- Fixes a resolver's stator in a motor housing after it has been turned to its electrical zero.
- Datum: the stator's rear face and the shaft axis.
- The stator is 37 mm across. Only the rim of its rear face, from 32 to 37 mm diameter, may be pressed; windings and leads lie inside it.
- Three M3 threads at radius 23 mm, at 60, 180 and 300°, in bosses that end 1 mm below the datum. Tightening torque 0.4 N m.
- Six leads cross from radius 14.5 to 25.5 mm behind the part, between 108 and 143°.
- The chamber is 58 mm across.
- Enclosed, -15 to 40 °C outside.
- Quantity: 20,000 a year.

Because the bosses stop short of the stator, the plate must carry the screw force in bending. Each screw gives 0.4 N m/(0.2 × 3 mm) = 670 N, acting 4.5 mm outside the stator's rim. Even if only a 10 mm width carried it, 3 mm of steel would see about 200 MPa. S355 stands that without setting.

- A single ring presses the rim more evenly than three loose claws, and it is one piece to fit.
- The 34 mm bore clears the windings and still rests on 1.5 mm of rim all round.
- The ring is 44 mm outside, with three ears, 10 mm wide, round the 3.4 mm screw holes. Between the ears the leads have a free path.
- Fillets of 3 mm join ears and ring.
- It is pierced and blanked in a progressive die, tumbled and zinc plated.

The part in CadQuery (millimetres):

```python
"""Resolver clamp."""

import math
import cadquery as cq

CLAMP_R, CLAMP_T, CLAMP_BORE, CLAMP_D, CLAMP_EAR_D = 23, 3, 34, 44, 10      # its screws take 0.4 N m
CLAMP_SCREWS = (60, 180, 300)
SCREWS = {2: (3.8, 2, 0.4, 1.6, 2.4), 3: (5.5, 3, 0.5, 2.5, 3.4), 4: (7, 4, 0.7, 3.3, 4.5)}


def polar(r, degrees):
    return r * math.cos(math.radians(degrees)), r * math.sin(math.radians(degrees))


# each round's seam lies where disc and ear overlap, so only the corners are left as upright edges
clamp = cq.Workplane("XY").circle(CLAMP_D / 2).extrude(CLAMP_T).rotate((0, 0, 0), (0, 0, 1), 180)
ear = cq.Workplane("XY").center(-CLAMP_R, 0).circle(CLAMP_EAR_D / 2).extrude(CLAMP_T)
for a in CLAMP_SCREWS:
    clamp = clamp.union(ear.rotate((0, 0, 0), (0, 0, 1), a + 180))

clamp = (
    clamp.edges("|Z").fillet(3)
    .faces(">Z").workplane(origin=(0, 0, 0))
    .hole(CLAMP_BORE)
    .faces(">Z").workplane(origin=(0, 0, 0))
    .pushPoints([polar(CLAMP_R, a) for a in CLAMP_SCREWS])
    .hole(SCREWS[3][4])
)

result = clamp
```
